- Stiffens a tank deck from below: a 2 mm stainless 316 sheet with rows of large slots, in which liquid tanks hang by their ends.
- Between two columns of slots only a strip 25 mm wide remains, running front to back. The rib goes under its middle.
- Datum, mm: y back from the machine's front, z up from the bench. Deck underside at z = 247.
- The deck is carried by a basin's walls, whose inner faces are at y = 224 and 520. The deck's own front lip fills y 224 to 226.
- Load: 42 N of filled tanks, spread along the strip. It should sag less than 0.5 mm.
- Splashed with water, ethanol, xylene and stains; washed down.
- 1,000 a year. One in five goes under the deck's outer edge, beyond the basin, where the deck's folded front and rear edges carry it, with half the load. The rear fold is at y = 586, and the sheet in front of it is uncut from y = 510.

On its own, the 25 × 2 mm strip has a second moment of about 17 mm⁴ and would sag some 4.5 mm over the 300 mm span. Depth is the cheap cure, so the rib is a flat strip set on edge.

It is 14 mm deep and 2 mm thick, which gives 457 mm⁴. Taking the whole load by itself, it sags 5 × 42 × 300³ / (384 × 193,000 × 457) = 0.17 mm. The stress is 42 × 300 / 8 / 65 = 24 MPa.

Under the outer edge the span is 360 mm, and the rib ends 68 mm short of the rear fold. With half the load the rib sags 5 × 21 × 360³ / (384 × 193,000 × 457) = 0.14 mm. The bare sheet behind it takes up to 10.5 N. If only 30 mm of its width bends (20 mm⁴), it adds at most 10.5 × 68³ / (3 × 193,000 × 20) = 0.29 mm. Together that is 0.43 mm, still under 0.5 mm.

The blank is laser cut from stainless 316, like the deck, so the two can be TIG welded without a weak point for corrosion, and is passivated afterwards. It needs no bend. It runs from y = 230 to 518, which leaves 4 mm to the deck's lip and 2 mm to the basin's rear wall. The lower corners are rounded to 4 mm, since hands reach in here to clean. That alone would leave the two long lower edges as sharp as the laser cut them, and they could cut a hand. So they are deburred and broken by 0.3 mm before the rib is welded in, and so are the edges round the corners and up both ends. The top edges stay square for the weld. This takes about 1% off the 457 mm⁴, and the sag stays under 0.5 mm in both places.

The part in build123d (millimetres):

```python
"""Deck rib."""

from build123d import *

T = 2  # thickness of the deck's sheet and of the rib
DECK = 249
DECK_FRONT = 224
BASIN_Y1 = 522
X = Vector(1, 0, 0)
Y = Vector(0, 1, 0)


def prism(axis, outline, start, end):
    """An outline of (u, v) or (u, v, corner radius), extruded along X, Y or Z."""
    plane = Plane.YZ.offset(start) if axis == X else Plane.XZ.offset(-start) if axis == Y else Plane.XY.offset(start)
    with BuildPart() as body:
        with BuildSketch(plane) as sketch:
            Polygon(*[p[:2] for p in outline], align=None)
            for u, v, radius in (p for p in outline if len(p) == 3):
                fillet(sketch.vertices().sort_by_distance((u, v, 0))[0], radius)
        extrude(amount=end - start, dir=axis)
    return body.part


y0, y1, top = DECK_FRONT + 6, BASIN_Y1 - 4, DECK - T

with BuildPart() as rib:
    add(prism(X, [(y0, top), (y0, top - 14, 4), (y1, top - 14, 4), (y1, top)], -T / 2, T / 2))
    chamfer(rib.edges().filter_by(Axis.Y).group_by(Axis.Z)[0], 0.3)  # spares cleaning hands; it runs on round the corners and up the ends

result = rib.part
```
